- One of two plates under a crane boom, between which a harvester head's link hangs and swings fore and aft.
- Datum: the swing pin's axis. The pin is 45 mm thick and 144 mm long, and both plates hold it.
- The link's eye between them needs a gap of 104 mm.
- Above, a boom flange 310 mm square; its underside is 160 mm over the axis.
- The pin is locked by a flag that points up, with an M12 bolt 62 mm from the axis. Either plate may be on the flag's side.
- Hanging mass is about 2,000 kg with a stem. Doubled for jerks, that is 20 kN on each plate.
- Weather and branches. 300 a year.

The load is small for plates of this size. 20 kN on 45 x 20 mm presses with 22 MPa, and the 159 mm of plate beside the bore carries 6 MPa. Ordinary S355 is enough, and cheaper than wear plate.

The thickness follows from the pin: 144 mm less the 104 mm gap leaves 20 mm for each plate. That also gives the flag's M12 bolt a full thread.

The top edge is 280 mm long, which spreads the weld over most of the flange and steadies the plate when the head swings fore and aft. Below, the outline narrows to a 72 mm radius round the pin. One flank starts higher than the other, and both corners are rounded to 40 mm.

Both plates get the flag's threaded hole, so one cut part serves either side. The bore and thread are made after welding, which brings the two bores into line.

The part in CadQuery (millimetres):

```python
"""Nose plate."""

import math
import cadquery as cq

THICK = 20
PIN_D = 45
FLAG_REACH = 62
FORE_PIN_Z = 2255
BOOM_Z = 2455
NOSE_TOP = BOOM_Z - 2 * THICK
EYE_R = 72


def touch(u, v, side):
    """Where the line from (u, v) touches the eye round the pin; side 1 is counterclockwise of (u, v), -1 clockwise."""
    angle = math.atan2(v, u) + side * math.acos(EYE_R / math.hypot(u, v))
    return EYE_R * math.cos(angle), EYE_R * math.sin(angle)


top = NOSE_TOP - FORE_PIN_Z
result = (
    cq.Workplane("XY")
    .moveTo(-140, top)
    .lineTo(-140, 70)
    .lineTo(*touch(-140, 70, 1))
    .threePointArc((0, -EYE_R), touch(140, 20, -1))
    .lineTo(140, 20)
    .lineTo(140, top)
    .close()
    .extrude(THICK)
    # the two lower outer corners
    .edges("|Z and (<X or >X) and (not >Y)")
    .fillet(40)
    .faces(">Z")
    .workplane(origin=(0, 0, THICK))
    .hole(PIN_D)
    .pushPoints([(0, FLAG_REACH)])
    .hole(2 * 6)
)
```
